Inside each rotor arm of our drone a motor controller has to be held and cooled. The arm is a carbon tube with a 28 mm bore, closed to the air. Distances run along the arm's axis from the motor's axis, negative toward the wing.

The motor's aluminium seat is pushed into the tube and reaches to x -91.5. It is hollow there, with a 25 mm bore as far as x -46, and is cooled through the vented motor pod at its other end. A rubber grommet round the motor's leads fills the last of that bore, from x -54 to -46. Tube and seat have two holes of 3.1 mm underneath, at x -84 and -68, for M3 screws that must clamp both and need something to hold on to inside.

The controller measures 72 x 22 x 14 mm and lies from x -165 to -93, clear of the seat. Its wide face may be bonded. It sheds roughly 10 W in hover. Leads to the motor pass above through the seat.

There are four arms, so 240 a year.

The two problems have one answer: a metal bar that is both the nut for the screws and the heat path to the seat.

Its underside is round, with a radius of 12.47 mm, so the two screws draw it full-face into the 25 mm bore. Its top is flat for the controller. It is 19 mm wide and 5 mm thick in the middle, which gives each M3 thread 5 mm of aluminium and leaves the leads their room above.

It runs from x -150 to -62. Nearly 30 mm lies in the seat, and 57 mm lies under the controller. The top is 7.5 mm below the axis, which lets the controller's corners clear the tube.

Aluminium 6063 conducts about 200 W/(m K). Over 45 mm and a section of 69 mm² that is 3.3 K per watt, or some 33 K at 10 W; this is still to be tested.

Half-round stock won't do: at this radius it is over 12 mm thick, and it doesn't hold the 0.03 mm of play in the bore. So round bar is turned to 24.94 mm, sawn to 88 mm, milled to the flat and the 19 mm width, drilled and tapped in a jig, and anodised.

The model, in build123d:

```python
"""Controller bar. The nut of the seat's two screws. They draw its round back into the seat, which so takes the controller's heat. It lies along x."""

from build123d import *

ADD, CUT, KEEP = Mode.ADD, Mode.SUBTRACT, Mode.INTERSECT
SEAT_SCREWS = (-84, -68)
SEAT_BORE = 25
BAR_X = (-150, -62)
BAR_W = 19
BAR_TOP = -7.5


def block(x, y, z, mode=ADD):
    """A box between the given limits."""
    with Locations([(sum(x) / 2, sum(y) / 2, sum(z) / 2)]):
        Box(abs(x[1] - x[0]), abs(y[1] - y[0]), abs(z[1] - z[0]), mode=mode)


def round_bar(a, b, d, mode=ADD):
    """A cylinder from a to b: a boss, or with CUT a hole."""
    a, b = Vector(a), Vector(b)
    with Locations(Plane(a, z_dir=b - a)):
        Cylinder(d / 2, (b - a).length, align=(Align.CENTER, Align.CENTER, Align.MIN), mode=mode)


def upright(at, z, d, mode=ADD):
    """A cylinder along z through the point (x, y)."""
    round_bar((*at, z[0]), (*at, z[1]), d, mode)


ALL = (-1500, 1500)
BAR_R = SEAT_BORE / 2 - 0.03

with BuildPart() as bar:
    round_bar((BAR_X[0], 0, 0), (BAR_X[1], 0, 0), 2 * BAR_R)
    block(ALL, (-BAR_W / 2, BAR_W / 2), (-20, BAR_TOP), KEEP)
    for x in SEAT_SCREWS:
        upright((x, 0), (-20, 0), 3, CUT)

result = bar.part
```
